Job: carry a limit switch beside the inner face of a machine's side wall, so that its roller lies in the path of a passing bar.

Requirements, measured from the midpoint between the switch's two screws, x toward the roller:
- the switch's back lies parallel to the wall and 40 mm from it;
- M4 screws, 30 long, pass through the 25 mm thick switch at 15 forward and 9 to the right, and at 15 back and 9 to the left, seen facing the wall with the roller upward;
- the switch reaches from 37 behind the midpoint, cable entry included, to 69 in front, and is 28 wide;
- it bears the light push of a roller lever, and must not shift when the cable is pulled;
- dust and some spatter; 120 a year.

The distance of 40 mm is a standard angle size, so a piece of 40 x 40 x 6 angle bar sets it without any machining. One leg is the switch's seat; the toe of the other is welded to the wall. S235 welds well and costs little.

A length of 70 leaves 20 mm beyond each screw and a long weld against a tug on the cable. The front of the switch overhangs the seat, which is harmless at a roller's light push.

The screws go straight into tapped holes. After the 25 mm switch, 5 mm of each screw is left for the 6 mm leg, enough for M4. The holes lie 13 and 31 mm from the bracket's heel, so the nearer one clears the standing leg by 5 mm.

The part in build123d (millimetres):

```python
"""Switch bracket. Its origin lies on the heel, in the seat's face, 22 to the side of the midpoint between the screws; x points toward the roller, z toward the wall."""

from build123d import *

AXIS_Z = 930
RAIL_Y = 715
WALL_T = 20
WALL_IN = RAIL_Y - WALL_T / 2
ROLLER_D = 18
ROLLER_PUSH = 12.2
LEVEL_SWITCH = Vector(-427, -665, AXIS_Z + ROLLER_PUSH - ROLLER_D / 2)
SWITCH_SCREWS = [(-80, -9), (-110, 9)]
BRACKET_LEG, BRACKET_WALL, BRACKET_L, BRACKET_EDGE = WALL_IN + LEVEL_SWITCH.Y, 6, 70, 22
BRACKET_X = sum(x for x, y in SWITCH_SCREWS) / 2
BRACKET_SCREWS = [(x - BRACKET_X, BRACKET_EDGE - y) for x, y in SWITCH_SCREWS]

with BuildPart() as bracket:
    with BuildSketch(Plane.YZ):
        Rectangle(BRACKET_LEG, BRACKET_WALL, align=Align.MIN)
        Rectangle(BRACKET_WALL, BRACKET_LEG, align=Align.MIN)
    extrude(amount=BRACKET_L / 2, both=True)
    with Locations(BRACKET_SCREWS):
        Hole(4 / 2)

result = bracket.part
```
